Under the mower's red stop button are two openings in the lid, one over each electrical switch. Each must pass the button's push and keep hose water out of the electronics below.

Heights are from the lid's top face. The hole is 10 mm in a 3 mm wall. Above it, the button's plunger, 2.9 mm across at its tip, rests at +4.7 mm and moves down 2.5 mm. Below it, the switch's own button rests at −5.6 mm and closes after about 0.6 mm; it must not be crushed by the rest of the stroke. At rest nothing may touch the switch.

The part should go in from above by hand and stay put without glue. Sun, frost and years of occasional presses. We need 80,000 a year.

A sealed push with no sliding joint calls for a flexible boot. Silicone stays soft in frost and sun, and a pressed moulding makes flange, membrane and stem in one.

The neck is 10.6 mm in the 10 mm hole and 2.7 mm long in the 3 mm wall. It therefore grips all round and pulls the 13.4 mm flange down on the lid. A barb of 11.8 mm below the wall holds it; its taper lets it push in from above.

A thin cone, about 0.6 mm thick, joins the flange to a solid stem and folds as the stem goes down. The stem's top lies at +4 mm, 0.7 mm under the plunger, and its tip at −5.3 mm, 0.3 mm over the switch. So 1.0 mm of the stroke is play and 0.6 mm closes the switch. The soft stem takes up the last 0.9 mm by squashing.

The model, in FreeCAD:

```python
"""Switch cover. A rubber boot that seals the lid; its stem works a switch and takes up the rest of the button's stroke. z = 0 is the lid's top."""

import FreeCAD as App
import Part
from FreeCAD import Vector

WALL = 3
CONSOLE_Z = 200
BOARD = 1.6
KEY_Z = 190.1 - BOARD
RUBBER_SQUEEZE = 0.3
STOP_SWITCH_HIGH = 4.3
BOOT_TOP = 4
BOOT_GAP = 0.3


def turned(*profile):
    """Revolves a profile of (radius, z) about z."""
    points = [Vector(r, 0, z) for r, z in profile]
    face = Part.Face(Part.makePolygon(points + points[:1]))
    return face.revolve(Vector(0, 0, 0), Vector(0, 0, 1), 360)


neck, grip, tip = 5 + RUBBER_SQUEEZE, RUBBER_SQUEEZE - WALL, KEY_Z + BOARD + STOP_SWITCH_HIGH + BOOT_GAP - CONSOLE_Z
boot = turned((0, BOOT_TOP), (2.9, BOOT_TOP), (2.9, 3.4), (5.1, 1.2), (6.7, 1.2), (6.7, 0), (neck, 0), (neck, grip), (5.9, grip), (5, -4.4), (4.1, -4.4), (4.1, 1.4), (2.6, 2.9), (2.45, tip), (0, tip))

result = boot
Part.show(result)
```
